A drilling head hangs on a robot's standard tool flange. The head's tube hides the flange's own screw circle, so something has to join the two.

- Datum: the flange face, z toward the drill.
- Flange: ISO 9409-1-160-6-M10, 200 mm across, with a 100 mm recess 8 mm deep and a 10 mm dowel at radius 80 that reaches z = 39 and also clocks the head.
- Head: a flat back with a 110 mm recess, 6 mm deep. Its tube is 184 mm across. Six M8 screws lie outside it on a 208 mm circle, the first 30° round from the dowel, and reach 20 mm past the head's back. The head must come off whole.
- A ring of camera targets is screwed on from the flange side with four M4 screws on a 218 mm circle, the first 45° round from the dowel.
- Load: 170 kg, 200 mm ahead of the flange.
- A 6 mm gauge pin must find the axis's zero. It enters from the side, in line with the dowel.
- 50 a year; at most 250 mm across.

It is a disc that steps from one screw circle to the other: fixed to the flange first, then the head to it.

Both faces need centring on one axis, so it is turned: a 99.94 mm spigot, 6 mm long, for the flange and a 110 mm one, 5 mm long, for the head. Aluminium 6061-T6 keeps mass off the wrist. The load is small for the threads: 334 N m / (3 × 0.104 m) is about 1.1 kN on the worst M8 screw.

The disc is 27 mm thick. The M10 heads sink 11 mm, so that the head's back lies flat over them, and 16 mm stays under them. The M8 screws get 20 mm of thread, 2.5 diameters. The 232 mm outside leaves 7 mm beyond the M4 centres.

A reamed hole lets the dowel through into the head. The middle is bored to 92 mm, and the rim has the 6 mm gauge hole, 8 mm deep.

CAD program (CadQuery, mm):

```python
"""Tool adapter."""

import cadquery as cq

LEAD = 0.8
SLIP = 0.06
MASTER = (6, 8)  # a reamed hole each side of every joint: the mastering gauge's two pins enter them at the axis's zero
CLEAR = {3: 3.4, 4: 4.5, 5: 5.5, 6: 6.6, 8: 9, 10: 11, 12: 13.5, 16: 17.5, 20: 22}


def circle_of(bolts):
    """Radius, start angle, sweep and count of a bolt circle given as (m, pcd, count, start)."""
    m, pcd, count, start = bolts
    return pcd / 2, start, 360, count


TOOL_PILOT = 100
TOOL_BOLTS = (10, 160, 6, 30)
TOOL_DOWEL = 10
ADAPTER_D, ADAPTER_T, HEAD_PILOT = 232, 27, (110, 5)
COLLAR_BOLTS = (4, 218, 4, 45)
HEAD_BOLTS = (8, 208, 6, 30)
ADAPTER_BORE = 92
TOOL_PILOT_H = 6
ADAPTER_SINK = (18, 11)

# Flange with a pilot on each side, bored through
body = (
    cq.Workplane("XY")
    .circle(ADAPTER_D / 2)
    .extrude(ADAPTER_T)
    .faces(">Z")
    .edges()
    .chamfer(LEAD)
    .faces(">Z")
    .workplane()
    .circle(HEAD_PILOT[0] / 2)
    .extrude(HEAD_PILOT[1])
    .faces("<Z")
    .workplane()
    .circle((TOOL_PILOT - SLIP) / 2)
    .extrude(TOOL_PILOT_H)
    .faces(">Z")
    .workplane()
    .hole(ADAPTER_BORE)
    .faces("<Z or >Z")
    .edges()
    .chamfer(LEAD)
)

# Bolt and dowel holes from the top of the flange, threads at the major diameter
top = cq.Workplane("XY", origin=(0, 0, ADAPTER_T))
body = (
    body.copyWorkplane(top)
    .polarArray(*circle_of(TOOL_BOLTS))
    .cboreHole(CLEAR[TOOL_BOLTS[0]], *ADAPTER_SINK)
    .copyWorkplane(top)
    .polarArray(*circle_of(HEAD_BOLTS))
    .hole(HEAD_BOLTS[0])
    .copyWorkplane(top)
    .pushPoints([(TOOL_BOLTS[1] / 2, 0)])
    .hole(TOOL_DOWEL + 0.03)
    .copyWorkplane(top)
    .polarArray(*circle_of(COLLAR_BOLTS))
    .hole(COLLAR_BOLTS[0])
)

# Mastering hole in the rim: reamed, with the point of its drill beyond
ream_d, ream_depth = MASTER
drill_d = ream_d - 0.2
rim = ADAPTER_D / 2
master_hole = (
    cq.Workplane("XZ", origin=(0, 0, ADAPTER_T / 2))
    .polyline(
        [
            (rim + 1, 0),
            (rim + 1, ream_d / 2),
            (rim - ream_depth, ream_d / 2),
            (rim - ream_depth, drill_d / 2),
            (rim - ream_depth - 0.3 * drill_d, 0),
        ]
    )
    .close()
    .revolve(360, (0, 0, 0), (1, 0, 0))
)

result = body.cut(master_hole)
```
